- Purpose: carries the printed identification round the side of a cylindrical steel instrument cover, readable from the front.
- Surface: 41 mm across, straight from the rim up to 33 mm above it, brushed.
- Keep clear: three screws with 3 mm heads, centred 3.5 above the rim at the left, right and rear. They are undone for service with the label in place.
- The ends must not meet or overlap.
- It must stay stuck through 85 °C bakes, with no corner that a glove can catch.
- The instrument may not exceed 50 mm across.
- Quantity: 5,000 a year.

A flat strip bends easily round a cylinder, so this is white adhesive polyester, 0.1 thick, cut flat on a steel-rule die and rolled onto the cover. It adds only 0.2 to the diameter.

The strip is 72 long and 14 high. On a 41 mm cover that wraps about 200 degrees, centred on the front, and leaves the rear bare, so the ends stay well apart.

Placed with its middle 20.5 above the rim, it runs from 13.5 to 27.5. That is 8.5 above the screw heads and wholly on the straight wall, where it can lie flat. The corners are rounded at 1 mm, because a sharp corner is where a label starts to peel.

The model, in build123d:

```python
"""Side label, as it lies on the cover. Origin on the cover's axis, 20.5 above the rim; the front faces -Y."""

from math import degrees
from build123d import *

CAN_D = 41
LABEL_T = 0.1
SIDE_LABEL_W = 14
SIDE_LABEL_L, SIDE_LABEL_R = 72, 1

wrap = degrees(SIDE_LABEL_L / ((CAN_D + LABEL_T) / 2))
with BuildPart() as label:
    with BuildSketch(Plane.XZ.rotated((0, 0, -90 - wrap / 2))), Locations(((CAN_D + LABEL_T) / 2, 0)):
        Rectangle(LABEL_T, SIDE_LABEL_W)
    revolve(revolution_arc=wrap)
    fillet(label.edges().sort_by(SortBy.LENGTH)[:4], SIDE_LABEL_R)

result = label.part
```
